Each robot arm carries its serial number on the elbow, where a service engineer can read it with the base hidden behind machines.

- Place: a shallow recess in the side of the painted aluminium elbow housing. Its flat floor is 40 × 50 mm, and it is 2 mm deep.
- The number and a code need at least 20 × 35 mm.
- Hoses may brush along the housing's side, so nothing may stand out of the recess.
- The wall behind is closed against cement dust and must not be pierced.
- Every plate has a different number; 600 are needed a year.

The wall may not be pierced, so the plate is glued and needs no holes. A plain flat blank is enough: 22 × 40 mm, laser-cut from 0.5 mm 5052-H32 aluminium and anodised.

That size takes the 20 × 35 mm of marking. It leaves 9 mm of the recess's floor free at each side and 5 mm at each end, so the plate can be placed by hand without touching the sloping edges. At 0.5 mm thick it lies 1.5 mm below the housing's face, clear of passing hoses.

The corners are rounded to 2 mm, so that they neither lift nor catch a cloth.

The model, in OpenSCAD:

```openscad
// Serial plate.

$fn = 96;

serial_plate = [22, 40, 0.5];  // wide, high, thick
corner_radius = 2;

module pad(width, height, radius) {
    offset(r = radius)
        square([width - 2 * radius, height - 2 * radius], center = true);
}

linear_extrude(height = serial_plate[2])
    pad(serial_plate[0], serial_plate[1], corner_radius);
```
